At the front of each rubber track a free wheel turns the track round and keeps it in line. Positions are from the wheel's mid-plane. The track's cords run at a radius of 185.6 mm. Two rows of steel horns stand 34 mm inward from them; the rows are 34 mm apart at the root, and their tips reach out to 42 mm on each side. Between the rows the bed lies 16 mm inside the cords. On a fixed shaft sit two roller bearings 40 × 80 × 18, with inner faces at 14 mm. Outside them come floating face seals, 84 mm in diameter, each on a 6.5 mm rubber ring; their standing halves begin at 50 mm. A trapped stone loads the wheel with up to 46.7 kN, in sand and mud. Yearly quantity: 400.

The wheel runs steel on steel with sand between, so I choose 42CrMo4, sand-cast near to shape, machined in the bore and hardened where it runs.

The rim carries the horns' tips, which puts its tread at 151.6 mm radius, and it is 84 mm wide to cover them. A 26 mm rib runs between the two rows with 4 mm to spare on each side. Its 336 mm diameter stays 1.6 mm off the bed, so the horns carry the load and not the rubber.

One 16 mm web joins rim and hub. The parting lies in the mid-plane, and the cast faces of rib, tread, rim and hub lean 2° from it. Four 9 mm holes in the web hold the casting during machining.

The 80 mm bearing bore runs straight through, with a snap ring groove outside each bearing. The hub ends at 48 mm, 2 mm from the standing seal halves. Each end has a 10° ramp behind a small lip, which keeps the rubber ring in.

The part in OpenSCAD (millimetres):

```openscad
// Idler.

$fn = 180;
eps = 0.01;

LEAD = 1;  // lead-in chamfer
TRACK_PITCH = 53;
HORN_H = -34;
IDLER_D = 336;
IDLER_RIB_W = 26;
IDLER_RIM_W = 84;
IDLER_RIM_D = 274;
IDLER_WEB = 16;
IDLER_HUB_D = 112;
// holes in the web that hold the casting on the mill
FIXTURE_D = 9;
FIXTURE_HOLES = 4;
IDLER_FIXTURE_PCD = 190;
DRAFT = 2;
CAST_R = 6;
// NJ 208, 53 kN static, ribs toward the shaft's collar
BEARING_D = 80;
BEARING_B = 18;
BEARING_INNER = 14;
BEARING_GROOVE = 83.5;
BEARING_RING = 2.5;
GROOVE_PLAY = 0.2;
RING_LAND = 7;
BEARING_PRESS = 0.02;
WHEEL_SEAL_D = 84;
SEAL_SEAT_DEPTH = 9;
SEAL_SEAT_OVER = 5.5;
SEAL_SEAT_RAMP = 10;
SEAL_LIP = 0.3;
SEAL_LIP_L = 1.8;
SPROCKET_TEETH = 22;
PITCH_R = SPROCKET_TEETH * TRACK_PITCH / (2 * PI);
IDLER_TREAD_R = PITCH_R + HORN_H;

housing = BEARING_D - BEARING_PRESS;  // the outer rings turn, so their seats are N7
ring_z = BEARING_INNER + BEARING_B;
// The end of a wheel's hub, beyond the snap ring's land and the face seal's seat.
hub_end = ring_z + RING_LAND + SEAL_SEAT_DEPTH;

// The arc of radius r that rounds corner p between its neighbours a and b.
function corner_arc(a, p, b, r) =
    let (
        u = (a - p) / norm(a - p),
        v = (b - p) / norm(b - p),
        half = acos(u * v) / 2,
        centre = p + (u + v) / norm(u + v) * r / sin(half),
        start = p + u * r / tan(half) - centre,
        from = atan2(start[1], start[0]),
        sweep = sign(cross(p - a, b - p)) * (180 - 2 * half),
        steps = ceil(3 * sqrt(r))
    )
    [for (i = [0:steps]) centre + r * [cos(from + sweep * i / steps), sin(from + sweep * i / steps)]];

function xy(p) = [p[0], p[1]];

// A closed outline; a third number is that corner's radius.
module outline(points) {
    n = len(points);
    polygon([
        for (i = [0:n - 1])
            let (p = points[i])
            each is_undef(p[2])
                ? [xy(p)]
                : corner_arc(xy(points[(i + n - 1) % n]), xy(p), xy(points[(i + 1) % n]), p[2])
    ]);
}

function both_ends(points) = concat(
    points,
    [for (i = [len(points) - 1:-1:0]) let (p = points[i]) if (p[1] != 0) [p[0], -p[1], p[2]]]
);

// A snap ring's groove in a bore, from its outer side inward.
function groove_points() =
    let (high = ring_z + BEARING_RING + GROOVE_PLAY)
    [[housing / 2, high], [BEARING_GROOVE / 2, high], [BEARING_GROOVE / 2, ring_z], [housing / 2, ring_z]];

function ramp_r(depth) =
    (WHEEL_SEAL_D + SEAL_SEAT_OVER) / 2 + SEAL_LIP - (depth - SEAL_LIP_L) * tan(SEAL_SEAT_RAMP);

// A toric's seat, from its mouth to its floor: the lip that keeps it in, then the ramp.
function seal_seat(mouth) =
    let (r = (WHEEL_SEAL_D + SEAL_SEAT_OVER) / 2)
    [
        [r + SEAL_LIP, mouth],
        [r, mouth - SEAL_LIP],
        [r, mouth - SEAL_LIP_L / 2],
        for (depth = [SEAL_LIP_L, SEAL_SEAT_DEPTH]) [ramp_r(depth), mouth - depth]
    ];

// One half of a wheel's bore, from the hub's end inward.
function hub_bore() =
    let (floor_z = hub_end - SEAL_SEAT_DEPTH)
    concat(
        seal_seat(hub_end),
        [[housing / 2 + LEAD, floor_z], [housing / 2, floor_z - LEAD]],
        groove_points()
    );

// The cast outline of one half, from the parting to the hub's end.
function idler_skin(end) =
    let (
        lean = tan(DRAFT),
        rib = IDLER_RIB_W / 2,
        rim = IDLER_RIM_W / 2,
        web = IDLER_WEB / 2
    )
    [
        [IDLER_D / 2, 0],
        [IDLER_D / 2 - rib * lean, rib, 4],
        [IDLER_TREAD_R + 6 * lean, rib, 3],
        [IDLER_TREAD_R - (rim - rib - 6) * lean, rim, 3],
        [IDLER_RIM_D / 2 + (rim - web) * lean, rim, 3],
        [IDLER_RIM_D / 2, web, 2 * CAST_R],
        [IDLER_HUB_D / 2, web, 2 * CAST_R],
        [IDLER_HUB_D / 2 - (end - web) * lean, end]
    ];

module idler() {
    difference() {
        rotate_extrude()
            outline(both_ends(concat(idler_skin(hub_end), hub_bore())));
        for (i = [0:FIXTURE_HOLES - 1])
            rotate([0, 0, i * 360 / FIXTURE_HOLES])
                translate([IDLER_FIXTURE_PCD / 2, 0, 0])
                    cylinder(d = FIXTURE_D, h = IDLER_WEB + 2 * eps, center = true, $fn = 96);
    }
}

idler();
```
